Design the smoked pane over the digit rings of a hand-held pipette. It has to snap in from the front and stay in through steam at 121 °C.

Depths count from the ledge that it rests on, heights from the pane pocket's lower edge.
- Pocket in the frame: 11.2 x 18.7 mm, corners R0.5. The grip's surface is 2.2 mm in front of the ledge at the centre and 1.4 at the pocket's long sides.
- Behind the ledge: an opening 9.5 wide through 2.5 mm of frame, then one 8.6 wide through 2 mm of hood wall. Both run from height 0.3 to 18.4. The hood wall takes the fastening.
- Behind the wall, on one side, gear teeth turn at heights 4.8 to 14.4, starting 0.75 mm from the wall. On the other side a 2.5 mm rod passes 1.75 mm behind it.

The pane must not touch a flat bench when the pipette lies on its face. We build 50,000 a year.

PC is transparent and tough enough for integral snaps, and it keeps its shape at 121 °C. Repeated steam may craze it, so that needs a cycle test. It is moulded in a polished cavity, with the gate on an edge, where it can be trimmed flush.

The pane is 11 x 18.5 mm. Its face follows the grip's curve 0.4 mm below it, so the grip above and below meets a bench first. That leaves 1.8 mm of thickness at the centre and about 1 mm at the long edges.

Two pairs of legs reach through to the back of the hood wall. Each leg is 1.15 mm thick and 4.65 mm long to its catch, and bends 0.35 mm on the way in: 1.5 x 1.15 x 0.35 / 4.65² = 2.8% strain, once. The pairs stand near the lower and upper ends, below and above the gear teeth, which also leaves the middle of the view open. The catches have 0.15 mm of play.

CAD program (CadQuery, mm):

```python
"""Window. Its front faces +X and Z points up; the ledge is at X = 19.5, the pocket's lower edge at Z = 61.9."""

import cadquery as cq

HALF = 12
REAR = -11.5
FRONT = 21.7
FULLNESS = (0.75, 0.85)
HOOK_Z = 104
SEAM_X = 15
WINDOW_W, WINDOW_Z, WINDOW_X, WINDOW_SUNK = 11, (62, 80.5), 19.5, 0.4
OPENING_W = 8.6
LEG_T = 1.15
BARB = 0.45
BARB_L = 1.2
SNAP_PLAY = 0.15
PANEL_PLAY = 0.1


def grip():
    """The full front half of the grip, straight up to the hook."""
    x = REAR + HALF
    along, out = FULLNESS
    shoulder = x + along * (FRONT - x)
    return (
        cq.Workplane("XY")
        .moveTo(x, -HALF)
        .bezier([(x, -HALF), (shoulder, -HALF), (FRONT, -out * HALF), (FRONT, 0)])
        .bezier([(FRONT, 0), (FRONT, out * HALF), (shoulder, HALF), (x, HALF)])
        .close()
        .extrude(HOOK_Z)
    )


def legs(root, catch, y, span, barb=BARB, length=BARB_L):
    """Two snap legs that point to -X, their barbs outward"""
    return (
        cq.Workplane("XY", origin=(0, 0, span[0]))
        .polyline([
            (root, y), (catch, y), (catch, y + barb), (catch - 0.2, y + barb),
            (catch - length, y - 0.2), (catch - length, y - LEG_T + 0.1), (root, y - LEG_T),
        ])
        .close()
        .extrude(span[1] - span[0])
        .mirror("XZ", union=True)
    )


pad = (
    cq.Workplane("YZ", origin=(WINDOW_X, 0, 0))
    .center(0, sum(WINDOW_Z) / 2)
    .rect(WINDOW_W, WINDOW_Z[1] - WINDOW_Z[0])
    .extrude(3)
    .edges("|X")
    .fillet(0.5)
)

window = grip().translate((-WINDOW_SUNK, 0, 0)).intersect(pad)
for z in (WINDOW_Z[0] + 0.7, WINDOW_Z[1] - 3.5):
    window = window.union(legs(WINDOW_X, SEAM_X - SNAP_PLAY, OPENING_W / 2 - PANEL_PLAY, (z, z + 2.8)))

result = window
```
